A hollow robot flange turns in a thin crossed roller bearing. Something must clamp the bearing's inner ring against the flange's shoulder.

- Datum: the inner ring's rear face; distances run backward.
- The inner ring is 70 mm inside and 77.9 mm outside. The outer ring, which stands still, begins at 78 mm.
- The flange has an M68 × 1 thread from 2 to 9 mm.
- Fixed housing: bore 80 mm, closing to 68 mm at 10 mm.
- Tilting moments reach 56 N m, and the direction of turning reverses constantly.
- It is tightened on the bench, before flange and bearing go into the housing.
- It sits in grease and must never work loose.
- One per robot, 500 robots a year.

A plain ring nut fits the narrow room. Its outside is 76 mm: it covers most of the inner ring's face, stays off the fixed outer ring, and clears the housing by 2 mm all round. It is 8 mm long, so 2 mm remain behind it, and it engages 6 mm of the flange's thread, six turns.

A 56 N m tilt tries to lift the ring with roughly 4 × 56 / 0.074 = 3 kN. Over some 640 mm² of thread that is 5 MPa, so strength isn't the question; loosening is. A slotted lock washer would need a keyway through the flange's thread. Threadlocker does the job without one, in a clean fine thread.

Two opposite 3 mm radial holes take a pin spanner, since flats would cost wall. The nut is turned and threaded from C45 tube, parted off and blackened.

CAD program (build123d, mm):

```python
"""Flange nut. The inner ring's rear face is at z = 172, and backward is toward smaller z."""

import math
from collections import namedtuple
from build123d import *

Holes = namedtuple("Holes", "axis mouth end d spots kind", defaults=["through"])  # through, flat, reamed, tapped, tapped through
Groove = namedtuple("Groove", "d start end")
PITCH = {3: 0.5, 4: 0.7, 5: 0.8, 6: 1, 8: 1.25, 10: 1.5, 12: 1.75, 16: 2}
CENTRE = [(0, 0)]


def polar(r, angle, at=(0, 0)):
    return at[0] + r * math.cos(math.radians(angle)), at[1] + r * math.sin(math.radians(angle))


def rounded(*corners):
    """The outline of a polygon whose corners (u, v, radius) are rounded."""
    circles = []
    for k, (u, v, r) in enumerate(corners):
        back, on = ((Vector(*corners[j % len(corners)][:2]) - Vector(u, v)).normalized() for j in (k - 1, k + 1))
        sine = on.cross(back).Z
        centre = Vector(u, v) + (back + on) * (r / abs(sine))
        circles.append((centre.X, centre.Y, math.copysign(r, sine)))
    return circles


FLANGE_BEARING = (172, 180)
CUT = Mode.SUBTRACT


def spot(axis, at, level):
    return Vector({"x": (level, at[0], at[1]), "y": (at[0], level, at[1]), "z": (at[0], at[1], level)}[axis])


def plane(axis, level):
    return {"x": Plane.YZ.offset(level), "y": Plane.XZ.offset(-level), "z": Plane.XY.offset(level)}[axis]


def sense(start, end):
    return 1 if end > start else -1


def tangents(outline, inset=0):
    """For each circle of an outline: the start, middle and end of its arc, and the end of the straight that follows."""
    circles = [(u, v, r - inset) for u, v, r in outline]
    pairs = list(zip(circles, circles[1:] + circles[:1]))
    normals = [math.degrees(math.atan2(b[1] - a[1], b[0] - a[0]) - math.acos((a[2] - b[2]) / math.dist(a[:2], b[:2]))) for a, b in pairs]
    runs = []
    for k, (a, b) in enumerate(pairs):
        sweep = (normals[k] - normals[k - 1]) % 360 - (360 if a[2] < 0 else 0)
        runs.append([polar(a[2], normals[k - 1] + sweep * share, a) for share in (0, 0.5, 1)] + [polar(b[2], normals[k], b)])
    return runs


def sketch(axis, level, outline, inset=0):
    with BuildSketch(plane(axis, level)) as drawn:
        if len(outline) == 1:
            with Locations(outline[0][:2]):
                Circle(outline[0][2] - inset)
        else:
            with BuildLine():
                for start, middle, end, following in tangents(outline, inset):
                    if math.dist(start, end) > 1e-6:
                        ThreePointArc(start, middle, end)
                    if math.dist(end, following) > 1e-6:
                        Line(end, following)
            make_face()
    return drawn.sketch.face()


def revolved(axis, profile, spots):
    """Revolves a profile of (radius, level) corners about each spot; a third number rounds that corner."""
    corners = [(*corner, 0)[:3] for corner in profile]
    if sum(a[0] * b[1] - a[1] * b[0] for a, b in zip(corners, corners[1:] + corners[:1])) < 0:
        corners.reverse()
    with BuildPart() as turned:
        revolve(sketch("y", 0, rounded(*corners)), Axis.Z)
    upright = {"x": Rot(0, 90, 0), "y": Rot(-90, 0, 0), "z": Rot(0, 0, 0)}[axis]
    return [Pos(spot(axis, at, 0)) * upright * turned.part.solid() for at in spots]


def turn(axis, profile, spots=CENTRE, mode=Mode.ADD):
    add(revolved(axis, profile, spots), mode=mode)


def tap_drill(d):
    return d - PITCH[d]


def pilot_hole(holes):
    """The drill's size, and how far it runs on, under a blind thread or a reamed hole."""
    return (tap_drill(holes.d), 2 * PITCH[holes.d]) if holes.kind == "tapped" else (holes.d - (0.25 if holes.d > 10 else 0.1), 1)


def drill(*patterns, mode=CUT):
    cutters = []
    for holes in patterns:
        way, r = sense(holes.mouth, holes.end), holes.d / 2
        profile = [(0, holes.mouth), (r, holes.mouth), (r, holes.end), (0, holes.end)]
        if holes.kind in ("tapped", "reamed"):
            d, extra = pilot_hole(holes)
            profile[3:] = [(d / 2, holes.end), (d / 2, holes.end + way * extra), (0, holes.end + way * (extra + 0.18 * d))]
        cutters += revolved(holes.axis, profile, holes.spots)
    add(cutters, mode=mode)


def sleeve(bore_d, d, start, end):
    return [(bore_d / 2, start), (d / 2, start), (d / 2, end), (bore_d / 2, end)]


NUT_START = 164
FLANGE_THREAD, NUT_RELIEF = Groove(68, NUT_START - 1, FLANGE_BEARING[0] - 2), Groove(66.4, FLANGE_BEARING[0] - 2, FLANGE_BEARING[0] + 0.3)
NUT_D, NUT_THREAD = 76, FLANGE_THREAD._replace(start=NUT_START, end=FLANGE_BEARING[0])
SPANNER_HOLES = [Holes("x", way * NUT_D / 2, way * (NUT_RELIEF.d / 2 - 1), 3, [(0, NUT_START + 4)]) for way in (-1, 1)]

with BuildPart() as nut:
    turn("z", sleeve(NUT_THREAD.d, NUT_D, NUT_THREAD.start, NUT_THREAD.end))
    drill(*SPANNER_HOLES)

result = nut.part
```
